- Lower long member of a stocker's frame; one on each side.
- Datum: the rail's middle; y along the stocker, x outward.
- Corner posts: 40 mm square, inner faces at y ±1,085.
- Middle posts, 40 mm square, stand on the rail at y ±368, with levelling feet below them. The feet screw into plates, 40 mm square and 8 mm thick, that are welded under the rail. Their M12 stems reach 27 mm up past the rail's underside.
- Side panels lie flat on the outer face, level with the posts at x 20. M4 screws at y ±310, ±416 and ±1,036.
- A floor stay is screwed on near the front: M4 at 990 and 1,010 from the middle.
- Load: the full stocker weighs about 270 kg on eight feet.
- The frame is joined permanently. 120 a year, preferably one version for both sides.

Each middle post stands right over a foot, so its share, about a sixth or 270 × 9.81 / 6 = 441 N, goes straight down and hardly bends the rail. The posts and panels decide the section: 40 mm square tube is flush with the posts and gives the panels a flat face.

I take a 4 mm wall because the M4 screws thread directly into it, with nearly six turns. Sawn to 2,170 mm, the tube fits between the corner posts and is welded there.

Two 13.5 mm holes in the lower wall let the feet's stems rise inside. The holes for the stay are drilled at both ends, though each rail uses only one pair. This makes the pattern symmetrical, and the same piece turned round fits the other side. It is S235, painted after welding.

The part in CadQuery (millimetres):

```python
"""Bottom rail."""

import cadquery as cq


def row(count, pitch):
    return [(k - (count - 1) / 2) * pitch for k in range(count)]


BOTH = (-1, 1)
CLEAR = {3: 3.4, 4: 4.5, 5: 5.5, 6: 6.6, 8: 9, 10: 11, 12: 13.5, 16: 17.5}  # ISO 273 clearance holes
STOCK_L, POST, POST_WALL, BAYS = 2250, 40, 4, 3
BAY = (STOCK_L - POST) / BAYS
POSTS_Y = row(BAYS + 1, BAY)
PANEL_W = 724
PANEL_SCREW = 310
STAY_Y = -STOCK_L / 2 + 125
STAY_SCREWS = (-10, 10)


def square_tube(size, wall, radius, length):
    """Along y, centred."""
    inside = size - 2 * wall
    bore = cq.Workplane("XY").box(inside, length, inside).edges("|Y").fillet(radius - wall)
    return cq.Workplane("XY").box(size, length, size).edges("|Y").fillet(radius).cut(bore)


PANELS_Y = row(BAYS, PANEL_W + 2)


def make_stocker_rail():
    """Along y, on the right; the left one is the same piece turned round."""
    sides = [(y + j * PANEL_SCREW, 0) for y in PANELS_Y for j in BOTH]
    stays = [(j * (STAY_Y + y), 0) for y in STAY_SCREWS for j in BOTH]
    rail = square_tube(POST, POST_WALL, 1.5 * POST_WALL, STOCK_L - 2 * POST)
    side_holes = (
        cq.Workplane("YZ", origin=(POST / 2, 0, 0))
        .pushPoints(sides + stays)
        .circle(4 / 2)
        .extrude(-POST_WALL)
    )
    post_holes = (
        cq.Workplane("XY", origin=(0, 0, -POST / 2))
        .pushPoints([(0, y) for y in POSTS_Y[1:-1]])
        .circle(CLEAR[12] / 2)
        .extrude(POST_WALL)
    )
    return rail.cut(side_holes).cut(post_holes)


result = make_stocker_rail()
```
